A plug at a robot's wrist powers the gripper. It needs a cover against knocks and snagging, in plain view of the user.

Datum: the tool face, with heights towards the arm positive and distances taken outwards from the tool axis.
- The connector sits on a body 63 mm in diameter, at height 29.4 mm. Its hexagon is 10 mm across flats, 11.5 mm over corners. The plug is 8.6 mm thick and reaches 44.8 mm from the axis.
- The plug's 2 mm lead runs down to height −8.5 mm and enters the gripper's coupling there.
- The coupling has a flat 34.5 mm from the axis, 29 mm wide, from height 0 to −11.5 mm. Two M3 threads, 6 mm deep, lie 10.5 mm either side of the middle at height −5.5 mm.
- A force sensor sits between coupling and connector body. The cover may touch only the coupling.
- Indoor use; 2,000 a year.

The cover must not bridge the force sensor, so it is screwed to the coupling's flat alone and stays 0.3 mm off the 63 mm body.

At this volume a moulded ABS shell pays for its tool. It has 2 mm walls, opens towards the tool axis and drafts 0.6°, so a plain two-part mould makes it. The step in its rim, where it passes from the round body to the flat, leans 3° so that the mould's halves shut on each other without rubbing.

The upper part is 29 mm wide, reaches height 38.5 mm and stands 48.5 mm from the axis. Inside, that clears the hexagon by about 1.2 mm and the plug's end by 1.7 mm. The lower part steps back to 41.5 mm, so M3 × 12 screws reach 5 mm into the coupling. Two hollow bosses carry their clamping force to the flat.

The front edges are bevelled. A groove 0.8 mm deep frames a panel and leaves 1.2 mm of wall.

The model, in CadQuery:

```python
"""Connector cover."""

import math
import cadquery as cq

CLEAR = {3: 3.4}
SMALL_R = 31.5  # barrel
COVER_W, COVER_TOP, COVER_END, COVER_FRONT, COVER_STEP, COVER_SCREW = 29, 38.5, -11.5, 48.5, 41.5, (10.5, -5.5)
COVER_BEVEL, COVER_GROOVE, COVER_PANEL = 3.5, (17, 32, 0.8), (11, 26)
SHELL_WALL = 2
COVER_FLAT = 34.5
SHELL_DRAFT = 0.6  # the cover's sides lean
SHUT_OFF = 3  # the step in the cover's rim leans, where the mould's halves shut on each other


def tan(degrees):
    return math.tan(math.radians(degrees))


def rounded_rect(width, height, radius):
    return cq.Sketch().rect(width, height).vertices().fillet(radius)


def cover_block(low, high, front, narrow, wall):
    return (
        cq.Workplane("XZ", origin=(0, -(SMALL_R - 6), (low + high) / 2))
        .placeSketch(rounded_rect(COVER_W - narrow - 2 * wall, high - low - 2 * wall, 3 - wall))
        .extrude(front - wall - SMALL_R + 6, taper=SHELL_DRAFT)
    )


def cover_body(wall=0):
    body = cover_block(0, COVER_TOP, COVER_FRONT, 0, wall).union(
        cover_block(COVER_END, 10, COVER_STEP, 0.4, wall)
    )
    if not wall:
        body = body.faces("<Y").edges().chamfer(1.2)
    for way in (1, -1):  # the upright front edges are bevelled
        bevel = cq.Plane(
            origin=(way * (COVER_W / 2 - COVER_BEVEL), -COVER_FRONT, 0),
            xDir=(0, 0, 1),
            normal=(way, -1, 0),
        )
        body = body.cut(cq.Workplane(bevel).workplane(offset=-wall).rect(120, 120).extrude(30))
    return body


def cover_seat():
    """What the connector cover sits on: the tool flange, with a gap, and the coupling's flat."""
    flange = cq.Workplane("XY").circle(SMALL_R + 0.3).extrude(2 * COVER_TOP, both=True)
    flat = (
        cq.Workplane("YZ")
        .polyline([
            (-COVER_FLAT, 0),
            (-COVER_FLAT, -2 * COVER_TOP),
            (0, -2 * COVER_TOP),
            (0, COVER_FLAT * tan(SHUT_OFF)),
        ])
        .close()
        .extrude(2 * COVER_W, both=True)
    )
    return flange.union(flat).translate((0, 0, 0.3))


cover = cover_body().cut(cover_body(SHELL_WALL))

screw_places = [cq.Vector(way * COVER_SCREW[0], -COVER_FLAT, COVER_SCREW[1]) for way in (-1, 1)]
outward = cq.Vector(0, -1, 0)
for place in screw_places:
    boss = cq.Solid.makeCone(3.1, 3.3, COVER_STEP - COVER_FLAT - 1, place, outward)
    cover = cover.union(cq.Workplane(obj=boss))
for place in screw_places:
    hole = cq.Solid.makeCone(CLEAR[3] / 2, CLEAR[3] / 2 + 0.1, COVER_STEP - COVER_FLAT, place, outward)
    cover = cover.cut(cq.Workplane(obj=hole))

cover = cover.cut(cover_seat())

groove = (
    cq.Workplane(cq.Plane(origin=(0, -COVER_FRONT, COVER_TOP / 2), xDir=(1, 0, 0), normal=(0, 1, 0)))
    .placeSketch(rounded_rect(*COVER_GROOVE[:2], 4))
    .extrude(COVER_GROOVE[2], taper=30)
)
panel = (
    cq.Workplane("XZ", origin=(0, -(COVER_FRONT - COVER_GROOVE[2]), COVER_TOP / 2))
    .placeSketch(rounded_rect(*COVER_PANEL, 1.5))
    .extrude(COVER_GROOVE[2], taper=30)
)
result = cover.cut(groove).union(panel)
```
